Two of these are needed a year, one for each end of a rover's centre frame, where an upright stands between a low and a high rail, both 20 mm square and running lengthwise with their centre lines 414 mm apart. It leans 16 degrees from the vertical along the rails and bears on their facing sides; measured up from the lower centre line, joining plates meet one side face at 49 and 374 mm, panels both side faces at 229 and 314 mm, and a floor tab its inner face at 203 mm, each with a 5.5 mm hole on its centre line, and the integrator will want to hang more kit on it later. Should the frame sit down on a rock, up to 1,300 N may pass through one upright.

Three faces get screws now, and more may follow at places that nobody knows yet. A plain tube would need a threaded insert for each. I use 20 mm slotted bar in 6063-T6 with a 5 mm groove in every face, so M5 slot nuts go wherever a hole turns up and the post itself needs no drilling. The nuts slide in only from the ends, and the rails close those. So the nuts for today's holes, and two spare ones with a sprung ball in each groove for later kit, must go in before the post is set between the rails; beyond those, a new nut means taking a rail off.

The gap between the rails is 414 - 20 = 394 mm upright, so the bar is 394 / cos 16 = 410 mm long on its centre line. Both ends are sawn at 16 degrees and parallel, and sit flat on the rails.

Strength is no issue: the section has about 176 mm² of metal, and 1,300 N makes 7 MPa. The saw is the only machine that it needs.

The part in build123d (millimetres):

```python
"""Apex post. z runs up along the leaning bar from the middle of its length, which lies 207 mm above the lower rail's centre line; -x is the inner face."""

from math import cos, radians, sin
from build123d import *

CLEAR = {3: 3.4, 4: 4.5, 5: 5.5, 6: 6.6, 8: 9}
COUNTERBORE = {4: 8, 5: 9.5, 6: 11}
BAR, SLOT_W, SLOT_LIP, SLOT_DEEP, BAR_CORE = 20, 5, 1.8, 6.5, 4.2  # slotted bar 20 x 20, groove 5
KEEL_Z = 361
SPINE_Z = 775
LEAN = 16
DOWN = (Align.CENTER, Align.CENTER, Align.MAX)
FLIP = Rot(180, 0, 0)


def drill(places, d, depth):
    """Plain holes, from each place along its -z."""
    with Locations(*places):
        Cylinder(d / 2, depth, align=DOWN, mode=Mode.SUBTRACT)


APEX_L = (SPINE_Z - KEEL_Z - BAR) / cos(radians(LEAN))


def bar_outline():
    h, w, lip = BAR / 2, SLOT_W / 2, BAR / 2 - SLOT_LIP
    side = [(h, -h), (h, -w), (lip, -w), (lip, -6), (h - 2.9, -6), (h - SLOT_DEEP, -2.4), (h - SLOT_DEEP, 2.4), (h - 2.9, 6), (lip, 6), (lip, w), (h, w)]
    return [p for k in range(4) for p in [((x, y), (-y, x), (-x, -y), (y, -x))[k] for x, y in side]]


length = APEX_L
mitre = LEAN
cross_holes = ()
tapped = False

with BuildSketch() as section:
    Polygon(*bar_outline(), align=None)
    Circle(BAR_CORE / 2, mode=Mode.SUBTRACT)
with BuildPart() as bar:
    extrude(section.sketch, amount=length / 2 + BAR, both=True)
    for s, keep in ((1, Keep.BOTTOM), (-1, Keep.TOP)):
        split(bisect_by=Plane(origin=(0, 0, s * length / 2), z_dir=(-sin(radians(mitre)), 0, cos(radians(mitre)))), keep=keep)
    if cross_holes:
        drill(cross_holes, CLEAR[5], BAR)
        drill(cross_holes, COUNTERBORE[5], SLOT_DEEP)
    if tapped:
        drill([Pos(0, 0, length / 2), Pos(0, 0, -length / 2) * FLIP], 5, 15)

result = bar.part
```
